- Carries a flat antenna behind a post on an off-road vehicle, facing the sky.
- Antenna: 76 across, 90 g, two M4 threads 44 apart across the vehicle. Its lead leaves downward, 7 thick, 30 ahead of the middle.
- Datum: the post's rear face, level with the antenna's foot.
- The post is 30 wide, with a vertical slot for M5 nuts on its centreline. The slot begins 14 below the datum; above that a solid corner piece continues the same face.
- The antenna must not touch the post.
- A hand may lean on the antenna with 50 N.
- Rain, mud, passing sleeves. 20 a year.

A bent angle is enough: a plate for the antenna and a leg down the post. I laser-cut it from 3 mm 5052-H32, which bends well and resists weather, with an inside radius of 3.

The antenna's middle sits 46 behind the post, which leaves 8 between its edge and the post. Under it the plate is a 76 disc, so there is no corner to catch a sleeve. The arm and the leg are 30 wide, like the post. The leg stands 3 proud of the post, where a sleeve can catch on a square corner, so its two lower corners are rounded to a radius of 5.

A 50 N hand on the antenna's far edge bends the arm at the leg: 50 x 81 / 45 mm³ = 90 MPa. The leg's upper hole is the weakest place, as only 24.5 of the width is left there: 50 x 82.5 / 36.75 mm³ = 112 MPa, about 0.6 of the 190 MPa at which the sheet yields. It holds.

The leg is 64 long because the slot starts 14 down. Its two 5.5 holes are 26 and 52 below the antenna's foot, far enough apart to resist the tipping. The plate has two 4.5 holes for the antenna's screws and an 8 mm hole for its lead.

CAD program (FreeCAD, mm):

```python
"""Antenna shelf, +X forward. The antenna stands on z = 0 with its middle at the origin; the leg lies against the post, whose rear face is x = 46."""

import math

import FreeCAD as App
import Part
from FreeCAD import Vector

SIDES = (-1, 1)  # right, left
CLEAR = {3: 3.4, 4: 4.5, 5: 5.5, 6: 6.6, 8: 9}
HOOP = 30  # the post's width
ANTENNA = (76, 16)  # across, high
ANTENNA_SCREW_Y = 22
ANTENNA_LEAD = (30, 8)  # ahead of its middle, hole
SHELF = (46, 64, 3)  # from the antenna's middle to the post, leg, thick
SHELF_SCREW_Z = (-26, -52)
SHELF_CORNER_R = 5  # on the leg's lower corners, so that they catch no sleeve


def folded(length, leg, thickness, width):
    """A sheet along +X, bent down into a leg, with its thickness as the inside radius."""
    y = -width / 2
    inside, outside = thickness, 2 * thickness
    cx, cz = length - outside, -outside  # the bend's centre

    def on_bend(radius):
        return Vector(cx + radius * math.sqrt(0.5), y, cz + radius * math.sqrt(0.5))

    top = [Vector(0, y, 0), Vector(cx, y, 0)]
    front = [Vector(length, y, cz), Vector(length, y, -leg)]
    rear = [Vector(length - thickness, y, -leg), Vector(length - thickness, y, cz)]
    bottom = [Vector(cx, y, -thickness), Vector(0, y, -thickness)]
    edges = [
        Part.LineSegment(*top).toShape(),
        Part.Arc(top[1], on_bend(outside), front[0]).toShape(),
        Part.LineSegment(*front).toShape(),
        Part.LineSegment(front[1], rear[0]).toShape(),
        Part.LineSegment(*rear).toShape(),
        Part.Arc(rear[1], on_bend(inside), bottom[0]).toShape(),
        Part.LineSegment(*bottom).toShape(),
        Part.LineSegment(bottom[1], top[0]).toShape(),
    ]
    return Part.Face(Part.Wire(edges)).extrude(Vector(0, width, 0))


ANTENNA_SCREWS = [(0, s * ANTENNA_SCREW_Y) for s in SIDES]
SHELF_HOLES = [(CLEAR[4], ANTENNA_SCREWS), (ANTENNA_LEAD[1], [(ANTENNA_LEAD[0], 0)])]

shelf = folded(*SHELF, HOOP)
corners = [
    e for e in shelf.Edges
    if abs(e.CenterOfMass.z + SHELF[1]) < 0.01 and abs(e.CenterOfMass.y) > HOOP / 2 - 0.01
]
shelf = shelf.makeFillet(SHELF_CORNER_R, corners)
plate = Part.makeCylinder(ANTENNA[0] / 2, SHELF[2], Vector(0, 0, -SHELF[2]))
shelf = shelf.fuse(plate).removeSplitter()

holes = []
for d, places in SHELF_HOLES:
    for x, y in places:
        holes.append(Part.makeCylinder(d / 2, SHELF[2] + 2, Vector(x, y, -SHELF[2] - 1)))
for z in SHELF_SCREW_Z:
    holes.append(Part.makeCylinder(CLEAR[5] / 2, SHELF[2] + 2, Vector(SHELF[0] - SHELF[2] - 1, 0, z), Vector(1, 0, 0)))

result = shelf.cut(holes)
Part.show(result)
```
